A brake sector cut from 6.35 mm plate has to be fixed to the end of a 35 mm pivot pin, which turns with a lifting arm, and hold 260 N m in both directions without play. Taking the outer face of the pin's last bearing ring as datum, the sector's far face lies at 44.25 mm and the pin ends at 71.5 mm; a 10 mm wide key, 50 mm long, runs from 17.5 to 67.5 mm and stands 3 mm proud. A 46 mm washer, screwed to the pin's end, must clamp the bearing ring through this part. It works indoors, and 120 are needed a year.

The hub does two jobs: it carries torque from sector to key, and passes the washer's clamping force to the bearing ring. So it is 73 mm long, 1.5 mm more than the pin, and the washer always meets the hub first.

The sector slides over a 56 mm seat against a shoulder at 44.25 mm and is welded there. Beyond it the hub is 62 mm in diameter.

On the key, 260 N m / 17.5 mm = 14.9 kN. The straight 40 mm of its side, 3 mm high, takes about 124 MPa, which S355 carries. An M8 set screw at 58 mm presses on the key and keeps the hub from rocking on the pin, but it can't close a gap at the key's sides. Play in turning is taken out by their fit: the keyway is broached to 10 P9, and a key is picked that needs light taps to enter both it, after plating, and the pin's own keyway, as a gap in either lets the sector turn.

The hub is turned from thick tube with its bore left 0.5 mm small. Welding shrinks the bore, so it is reamed to 35 mm and the keyway broached afterwards. Hub and sector are then zinc plated together.

CAD program (CadQuery, mm):

```python
"""Sector hub."""

import cadquery as cq

plate_6 = 6.35
plate_13 = 12.7
fork_gap = 130
pin_d = 35
ring_start = 1.5
ring_length = 42.9
key_size = (50, 10, 8)
key_way = 3.3
sector_y, sector_seat_d, sector_hub_d, sector_hub_length, sector_set_z = 160, 56, 62, 73, 58
cheek_y = fork_gap / 2 + plate_13
ring_y = cheek_y + ring_start + ring_length

shoulder = sector_y + plate_6 - ring_y
hub = (
    cq.Workplane("XY")
    .circle(sector_seat_d / 2)
    .extrude(shoulder)
    .faces(">Z")
    .workplane()
    .circle(sector_hub_d / 2)
    .extrude(sector_hub_length - shoulder)
    .faces(">Z")
    .workplane()
    .hole(pin_d)
    .faces("<Z or >Z")
    .edges()
    .chamfer(1)
)
keyway = cq.Workplane("XY").box(
    pin_d / 2 + key_way, key_size[1], sector_hub_length, centered=(False, True, False)
)
# M8 set screw on the key
set_screw = cq.Workplane("YZ", origin=(0, 0, sector_set_z)).circle(8 / 2).extrude(sector_hub_d / 2)

result = hub.cut(keyway).cut(set_screw)
```
